In a peristaltic pump head, this part carries two roller discs and takes its drive from a coupling behind. All positions are from the head's rear face: the coupling needs a tang 3.4 mm wide and 6.5 mm long on a 12 mm shaft, ending 9.1 mm behind; two bearings of 12 mm bore lie 11 to 16 and 46 to 51 mm in front; the discs, 3 mm thick with a 14 mm bore, must hold their inner faces at 19.45 and 42.55 mm, and rollers pass 9.5 mm from the axis between them. A second head, mounted 60 mm in front, brings a like tang to be driven, the torque is 1 N m both ways with 100 N across the shaft, leaking liquids and 70% ethanol can reach it, and 3,000 are made a year.

Every diameter here grows towards the middle, so discs and bearings go on from both ends and each stops against a shoulder.

The waist is 15.5 mm across and 23.1 mm long, which sets the distance between the discs. It clears the rollers by 1.75 mm. The disc seats are 14.04 mm, 0.04 over the bore, so the discs press on and need no key. They pass freely over the 12 mm journals, and the seats' ends stop the bearings.

The tang is the weakest section: 1,000 / (0.27 × 11.5 × 3.4²) = about 28 MPa of shear at 1 N m, little for steel. Chamfers of 0.8 mm lead it into the coupling.

In front, a slot 4.0 mm wide and 6.6 mm deep takes the second head's tang, with 0.5 mm left beyond its tip.

Stainless 303 resists the liquids and cuts well. Turning both journals and both disc seats in one chucking keeps them on one axis; tang and slot are then milled.

The part in build123d (millimetres):

```python
"""Rotor shaft."""

from math import radians, tan
from build123d import *

BASE_D, SUPPORT_D, FRONT_D, PAD_H = 19, 43, 58, 2
TUBE_Z = (BASE_D + SUPPORT_D) / 2
ROLLER_L = 22
DISC_T = 3
DISC_BORE = 14
DISC_GRIP = 0.04
WAIST_D = 15.5
SPACER = 0.5
END_FLOAT = 0.1
HUB_Z = BASE_D - DISC_T, SUPPORT_D + DISC_T  # the discs are sunk in the housings, so the rollers span the chamber
SHAFT_D, SHAFT_OUT, TANG, SLOT = 12, 9.1, (3.4, 6.5), (4, 6.6)  # tang and slot of stacking heads
TANG_LEAD, SEAT_LEAD = 0.8, 0.3
COUPLING_L = 22
COUPLING_Z = -25
SHAFT_END = FRONT_D + PAD_H + COUPLING_Z + COUPLING_L  # a stacked head meets the slot as this one meets the coupling
CUT = Mode.SUBTRACT


def slab(shape, z0, z1, taper=0, on=Plane.XY):
    """The shape extruded from z0 to z1, narrowing on the way by the taper."""
    with BuildPart() as p:
        with BuildSketch(on.offset(z0)):
            add(shape)
        extrude(amount=z1 - z0)
        if taper:
            walls = lambda s: [f for f in s.faces() if abs(f.normal_at().dot(on.z_dir)) < 0.5]
            add([s.draft(walls(s), on.offset(z0), taper if z1 > z0 else -taper) for s in p.solids()], mode=Mode.REPLACE)
    return p.part


def posts(d, z0, z1, at=((0, 0),), taper=0, on=Plane.XY):
    with BuildPart() as p:
        with BuildSketch(Plane.XZ):
            Polygon((0, z0), (d / 2, z0), (d / 2 - abs(z1 - z0) * tan(radians(taper)), z1), (0, z1), align=None)
        revolve(axis=Axis.Z)
    return [on.location * Pos(*place) * p.part for place in at]


def oblong(size, r=0, at=((0, 0),), grow=0):
    with BuildSketch() as s:
        with Locations(*at):
            Rectangle(size[0] + 2 * grow, size[1] + 2 * grow)
        if r:
            fillet(s.vertices(), r + grow)
    return s.sketch


def outline(*corners, both=False):
    """A polygon, anticlockwise, of corners (x, y) or (x, y, radius); both: its right half is given."""
    corners = [*corners, *((-c[0], *c[1:]) for c in reversed(corners) if both and c[0])]
    with BuildSketch() as s:
        Polygon(*(c[:2] for c in corners), align=None)
        for x, y, r in (c for c in corners if len(c) == 3):
            fillet(s.vertices().sort_by_distance((x, y, 0))[0], r)
    return s.sketch


def shaft_steps():
    """(diameter, from, to) of journals, disc seats and waist."""
    waist = (ROLLER_L + END_FLOAT) / 2 + SPACER
    return (SHAFT_D, -SHAFT_OUT, SHAFT_END), (DISC_BORE + DISC_GRIP, *HUB_Z), (WAIST_D, TUBE_Z - waist, TUBE_Z + waist)


flat, tip, root = TANG[0] / 2, -SHAFT_OUT, TANG[1] - SHAFT_OUT
with BuildPart() as p:
    for step in shaft_steps():
        add(posts(*step))
    ends = p.edges().filter_by(GeomType.CIRCLE).sort_by(Axis.Z)
    chamfer([ends[0], ends[-1]], 0.5)
    seats = p.edges().filter_by(GeomType.CIRCLE).group_by(SortBy.RADIUS)[-2].sort_by(Axis.Z)
    chamfer([seats[0], seats[-1]], SEAT_LEAD)
    with BuildSketch(Plane.XZ):
        add(outline((flat - TANG_LEAD, tip), (SHAFT_D, tip), (SHAFT_D, root), (flat, root), (flat, tip + TANG_LEAD)))
        mirror(about=Plane.YZ)
    extrude(amount=SHAFT_D, both=True, mode=CUT)
    add(slab(oblong((SLOT[0], 2 * SHAFT_D)), SHAFT_END, SHAFT_END - SLOT[1]), mode=CUT)

result = p.part
```
